An artificial finger is held closed by a toothed link that slides under a rocking catch. Design the catch.

- Datum: the knuckle axis, x along the finger, y to its back. The catch turns on a 2.5 mm pin at (15.4, 5.6), in a slot 5.6 mm wide.
- The link's teeth are 5.4 mm wide, with faces 0.9 mm apart, and outward each stands about 0.42 mm higher than the last, measured along the faces. They pass under the finger's back from about x = 24 outward.
- Holding load: up to 4,100 N, pushing from the teeth toward the pin.
- Riding over a tooth lifts the catch by about 8°. At full closing a screw on the link lifts it by 13.9°. It must then stay out until two horns on the next finger segment press it back. With the finger open these stand near (26, 3), 2.8 to 5 mm to each side of the middle.
- A ball plunger of 4 to 10 N points at the pin from 174°. Its face is 5.2 mm from the pin's axis, and its 2.5 mm ball stands out 0.8 mm.
- The plunger sits in a tower on the finger, 6 mm wide and from x = 4.5 to 8.6, whose top at y = 9.6 stops the freed catch. On both sides of the slot the finger's back is rounded about the pin at 3 mm radius, then falls outward at 37°, and after 9.6 mm at 25°. On these slopes the catch rests while the finger is open, and its lifts count from there. In mesh the link's teeth hold it 2.4 to 5.2° off them, so that it still seats as the joints take up their play.
- The wearer must be able to free it with a light push from the back of the finger.
- 200 a year; sweat and dust.

The push runs from teeth to pin, so the nose works as a short strut. Three teeth share the load; if they do so evenly, each root sees 4,100 / 3 / (5.4 × 0.9) = 280 MPa of shear. Their faces are undercut to their path, so load draws the catch in. Roots and crests have 0.2 mm radii.

Behind the pin a cam peaks at 5 mm radius, 13° from rest. That is well past the 8° of a passing tooth, yet short of the 13.9° that the screw gives. At the peak it presses the ball in by 0.6 of its 0.8 mm.

A paddle reaches back over the finger, about 16 mm behind the pin, for a light push. Two lugs beside the nose give the horns a place to press, and keep the catch from flipping through.

I mill the body from 420 stainless, harden it, and only then wire-cut the teeth, because uneven steps would overload one of them.

CAD program (CadQuery, mm):

```python
"""Pawl. Rocker with the paddle behind, the peaked cam under it, and the toothed nose between two lugs in front"""

import math
import cadquery as cq


def polar(centre, radius, angle):
    return (centre[0] + radius * math.cos(math.radians(angle)), centre[1] + radius * math.sin(math.radians(angle)))


def heading(a, b):
    return math.degrees(math.atan2(b[1] - a[1], b[0] - a[0]))


def turned(point, centre, angle):
    return polar(centre, math.dist(centre, point), heading(centre, point) + angle)


def beside(origin, angle, along, across):
    """The point so far along and to the left of a line that leaves origin at that angle."""
    return polar(polar(origin, along, angle), across, angle + 90)


PIN = 2.5
HARD_EYE = PIN + 0.1  # eyes that are hardened after drilling
LEAD_IN = 0.2
PAWL_PIN = (15.4, 5.6)
LINK_W = 10
NECK_W = 5.4
NOSE, NOSE_RAMP, NOSE_H, NOSE_ROOT = (23.95, 4.6), 2.6, 1.8, (17, 9.1)  # tip of the pawl's rear tooth, the slope behind it, the face of its front tooth, and where the nose's back starts
PAWL_TEETH = 3
TOOTH_STEP = 0.9
TOOTH_RISE = 0.42
TOOTH_FACE, TOOTH_ANGLE, TOOTH_R = 95, 66, 0.2  # the faces are undercut to their path: a load holds the pawl in, yet a thumb frees it. Roots and crests are rounded alike
PAWL_TIPS = [beside(NOSE, TOOTH_FACE - 90, k * TOOTH_STEP, k * TOOTH_RISE) for k in range(PAWL_TEETH)]
HUMP_R, SLOPE, LUG_T, LUG_END, LUG_GAP = 3, -37, 1.2, 10.8, 7
RELEASE, CAM_PEAK, CAM_R, CAM_TIP_R, CAM_FLANK, CAM_DWELL = 16.5, 13, 5, 0.3, 38, 7  # the peak lies so far past the teeth's lift that friction cannot hold the pawl on a crest
PLUNGER_ANGLE = 174
TOWER_X = (4.5, 8.6)
TOWER_TOP = 9.6


def course(sketch, *stations):
    """Closed lines and arcs through stations: (x, y) a corner, (x, y, r) a rounded one, ((x, y), r) a circle that is passed on its right (r < 0: left)."""
    rings = [(s[0], s[1], 0) if isinstance(s[0], tuple) else (s[:2], 0, s[2] if len(s) > 2 else 0) for s in stations]
    pairs = list(zip(rings, rings[1:] + rings[:1]))
    ways = [heading(a, b) + math.degrees(math.asin((ra - rb) / math.dist(a, b))) for (a, ra, _), (b, rb, _) in pairs]
    bends = []
    for k, (centre, radius, corner) in enumerate(rings):
        come, go = ways[k - 1], ways[k]
        turn = (go - come) % 360 - 360 * (radius < 0) if radius else (go - come + 180) % 360 - 180
        if corner:
            radius = math.copysign(corner, turn)
            centre = polar(centre, radius / math.cos(math.radians(turn / 2)), come + turn / 2 + 90)
        bends.append([polar(centre, radius, come - 90 + turn * part) for part in (0, 0.5, 1)])
    sketch = sketch.moveTo(*bends[-1][2])
    for start, middle, end in bends:
        sketch = sketch.lineTo(*start)
        if math.dist(start, end) > 1e-6:
            sketch = sketch.threePointArc(middle, end)
    return sketch.close()


def across(width, *stations):
    """Extrudes a side view evenly to both sides."""
    return course(cq.Workplane("XY", origin=(0, 0, -width / 2)), *stations).extrude(width)


def plan(*stations):
    """Extrudes the plan view (x, z) between a row of corners above the x axis and their mirror images."""
    mirrored = [(x, -y, *r) for x, y, *r in stations]
    return course(cq.Workplane("XZ", origin=(0, 50, 0)), *mirrored, *stations[::-1]).extrude(100)


KNEE_AT, KNEE_R = 9.6, 30
LEDGE = -25


def pawl_teeth():
    """Corners of the pawl's teeth, from the rear one's tip to the top of the front one's face."""
    height = TOOTH_RISE + TOOTH_STEP / math.tan(math.radians(TOOTH_ANGLE))
    corners = [(*corner, TOOTH_R) for tip in PAWL_TIPS for corner in (tip, polar(tip, height, TOOTH_FACE))]
    return [*corners[:-1], polar(PAWL_TIPS[-1], NOSE_H, TOOTH_FACE)]


def lug(along, up):
    return beside(PAWL_PIN, SLOPE, along, HUMP_R + 0.02 + up)


peak = PLUNGER_ANGLE - CAM_PEAK
tip = polar(PAWL_PIN, CAM_R - CAM_TIP_R, peak)
rests = [turned((x, TOWER_TOP + 0.02), PAWL_PIN, -RELEASE) for x in (TOWER_X[1] - 1.2, TOWER_X[1] + 0.5)]
toe = [lug(KNEE_AT - KNEE_R * math.tan(math.radians(LEDGE - SLOPE) / 2), 0) + (6,), lug(LUG_END, 0.34) + (0.3,)]
back = [lug(LUG_END, LUG_T) + (0.4,), lug(1.5, LUG_T) + (20,), (9.7, 13.4, 20), ((-0.2, 15.8), 0.6)]
arch = polar(NOSE, NOSE_RAMP, TOOTH_FACE + TOOTH_ANGLE)

rocker = across(
    NECK_W,
    (PAWL_PIN, 2.5), (19, arch[1], 3.2), arch, *pawl_teeth(), NOSE_ROOT, (9.7, 12.9), (6, 13.7), rests[0], rests[1] + (1.1,),
    beside(tip, peak - CAM_DWELL, CAM_TIP_R, -2.4) + (1.1,), (tip, CAM_TIP_R), beside(tip, peak + CAM_FLANK, CAM_TIP_R, 1) + (1,),
)
paddle_and_lugs = across(LINK_W, *back, (9.4, 12.2, 20), lug(1.3, 0.2) + (10,), *toe)
width = plan(
    (-1, 3.4, 1), (4, 4.8, 6), (9.2, 4.2, 1), (10.2, 1.4, 1.1), (12.4, 1.4, 1.1),
    (13.8, NECK_W / 2), (17, NECK_W / 2, 4), (22, 4.8, 4), (28, 4.8),
)
gap = across(LUG_GAP, (20.5, 0), (30, 0), (30, NOSE[1]), NOSE, arch, (20.5, arch[1]))

pawl = rocker.union(paddle_and_lugs).intersect(width).cut(gap)

# reamed pin hole with a lead-in
pawl = (
    pawl.copyWorkplane(cq.Workplane("XY", origin=(0, 0, NECK_W / 2)))
    .pushPoints([PAWL_PIN])
    .cskHole(HARD_EYE, HARD_EYE + 2 * LEAD_IN, 90)
)

result = pawl
```
